Design the container that holds a liquid sample in a chromatograph's autosampler. Heights are from the bench, diameters about the vertical axis.

- Tray: holes from 12.0 mm; body 11.6 ± 0.2 mm across, rim at 32 ± 0.5 mm.
- Crimp cap: grips a flange 10.8 mm across, from 28.4 mm to the rim. Its skirt reaches down to 27.2 mm before folding.
- Septum: 11 x 1 mm, pressed on the rim; needs a sealing ring at least 1 mm wide.
- Crimper jaws: neck 8.6 mm at most, for at least 3 mm below the flange.
- Loose insert: 6 x 31 mm, standing inside, not above the rim.
- Contents: 1.5 mL plus 0.3 mL of air; visible level, with guides at 0.5, 1.0 and 1.5 mL.
- Load: 100 N down on the rim, carried to the bench.
- Environment: organic solvents, open steam at 121 °C, light-sensitive samples.
- Stands empty on a 10 degree slope.
- 20 million a year, without grinding.

Solvents, light and a visible level together point to amber glass. Flame-forming it from 11.6 x 0.8 mm tube gives the barrel its size without grinding and suits 20 million a year.

- **Bore:** 10.0 mm in the barrel puts the 1.5 mL guide 19.9 mm up, below the shoulder. The brim holds about 2.0 mL.
- **Mouth:** 6.2 mm gives the insert 0.2 mm of play. The neck is 8.3 mm across, with a 1.05 mm wall.
- **Rim:** it falls outward at 6 degrees, so the septum seals first next to the bore, on a face 1.3 mm wide. The skirt folds against a 15 degree slope under the flange.
- **Floor:** 0.8 mm, plus a 0.05 mm swelling where the tube closes, leaves 31.15 mm for the insert at nominal height; a vial 0.5 mm short would leave it 0.35 mm proud, which the brief rules out. The depth from swelling to rim is therefore held to at least 31.0 mm, where the insert ends flush, and a gauge on the forming line rejects shallower vials. With this floor the rim may stand at 31.85 to 32.5 mm, and the forming aims at the middle of that band, about 32.2 mm. A 0.1 mm dish makes the vial stand on a ring, and it tips at about 14.5 degrees.
- **Guides:** enamel lines 0.02 mm proud, because cuts would start cracks.

Bending at the shoulder and heel under 100 N is still to be tested.

CAD program (OpenSCAD, mm):

```openscad
// Vial.

$fn = 180;

BARREL_D = 11.6;
HEIGHT = 32;  // limits 31.85 and 32.5, with at least 31 inside, so that no insert stands above the rim
WALL = 0.8;
HEEL_R = 1.4;
FLOOR_Z = 0.8;  // the floor is flat inside
FOOT_D = 8;  // inner edge of the standing ring
DISH = 0.1;  // rise of the base inside that ring
PIP_D = 3.4;  // low swelling where the tube melts shut
PIP_TOP_D = 1.6;
PIP_H = 0.05;  // a 6 x 31 insert stands on it and ends 0.15 under the rim
FLOOR_R = 4;
SHOULDER_Z = 22.5;
SHOULDER_ANGLE = 40;
SHOULDER_R = 2.8;
NECK_ROOT_R = 1;
NECK_D = 8.3;
FLANGE_D = 10.8;
FLANGE_H = 3.6;
FLANGE_R = 0.5;
CROWN_ANGLE = 6;  // the rim falls outward, so the septum seals next to the bore first
UNDER_ANGLE = 15;  // slope that the cap's skirt is folded against
UNDER_R = 0.8;
BORE_D = 6.2;  // takes a 6 mm insert
LEAD_IN_R = 0.5;
MARKS = 3;
MARK_VOLUME = 500;  // microlitres from line to line
MARK_Z = 7.2;
MARK_W = 0.6;
MARK_START = -3;  // degrees to the right of the front
MARK_ARC = 20;
ENAMEL = 0.02;  // thickness as fired

// Height of a cone between two diameters.
function rise(d_from, d_to, angle) = abs(d_to - d_from) / 2 * tan(angle);

ROOM_D = BARREL_D - 2 * WALL;
ROOM_Z = SHOULDER_Z - WALL * tan(SHOULDER_ANGLE / 2);
PIP_Z = FLOOR_Z + PIP_H;
FLANGE_Z = HEIGHT - FLANGE_H;
LIP_Z = HEIGHT + LEAD_IN_R * (tan(45 + CROWN_ANGLE / 2) - 1);  // rounds off to HEIGHT
MARK_PITCH = MARK_VOLUME / (PI * pow(ROOM_D, 2) / 4);
MARK_LEVELS = [for (i = [0 : MARKS - 1]) MARK_Z + i * MARK_PITCH];

// Corners of the half section: radius, height, rounding
OUTER = [
    [PIP_D / 2, DISH, FLOOR_R],
    [FOOT_D / 2, 0, FLOOR_R],
    [BARREL_D / 2, 0, HEEL_R],
    [BARREL_D / 2, SHOULDER_Z, SHOULDER_R],
    [NECK_D / 2, SHOULDER_Z + rise(BARREL_D, NECK_D, SHOULDER_ANGLE), NECK_ROOT_R],
    [NECK_D / 2, FLANGE_Z - rise(NECK_D, FLANGE_D, UNDER_ANGLE), UNDER_R],
    [FLANGE_D / 2, FLANGE_Z, FLANGE_R],
    [FLANGE_D / 2, LIP_Z - rise(BORE_D, FLANGE_D, CROWN_ANGLE), FLANGE_R],
];
INNER = [
    [PIP_TOP_D / 2, PIP_Z, FLOOR_R],
    [PIP_D / 2, FLOOR_Z, FLOOR_R],
    [ROOM_D / 2, FLOOR_Z, WALL],
    [ROOM_D / 2, ROOM_Z, SHOULDER_R - WALL],
    [BORE_D / 2, ROOM_Z + rise(ROOM_D, BORE_D, SHOULDER_ANGLE), NECK_ROOT_R + WALL],
    [BORE_D / 2, LIP_Z, LEAD_IN_R],
];

corners = concat(OUTER, [for (i = [len(INNER) - 1 : -1 : 0]) INNER[i]]);

function xy(p) = [p[0], p[1]];
function unit(v) = v / norm(v);

// Points of the arc that rounds corner p between its neighbours a and b.
function corner_arc(a, p, b, r) =
    let (
        u = unit(a - p),
        v = unit(b - p),
        half = acos(u * v) / 2,
        centre = p + unit(u + v) * r / sin(half),
        from = p + u * r / tan(half) - centre,
        start = atan2(from[1], from[0]),
        turn = (180 - 2 * half) * sign(cross(v, u)),
        steps = ceil($fn * abs(turn) / 360)
    )
    [for (i = [0 : steps])
        let (angle = start + turn * i / steps)
        centre + r * [cos(angle), sin(angle)]];

module half_section() {
    path = concat([[0, DISH, 0]], corners, [[0, PIP_Z, 0]]);
    rounded = [
        for (i = [1 : len(path) - 2])
            each corner_arc(xy(path[i - 1]), xy(path[i]), xy(path[i + 1]), path[i][2])
    ];
    polygon(concat([[0, DISH]], rounded, [[0, PIP_Z]]));
}

module body() {
    rotate_extrude()
        half_section();
}

// Fill lines, standing on the barrel by the enamel's thickness
module fill_lines() {
    rotate([0, 0, MARK_START - 90])
        for (z = MARK_LEVELS)
            rotate_extrude(angle = MARK_ARC)
                translate([BARREL_D / 2, z])
                    square([2 * ENAMEL, MARK_W], center = true);
}

union() {
    body();
    fill_lines();
}
```
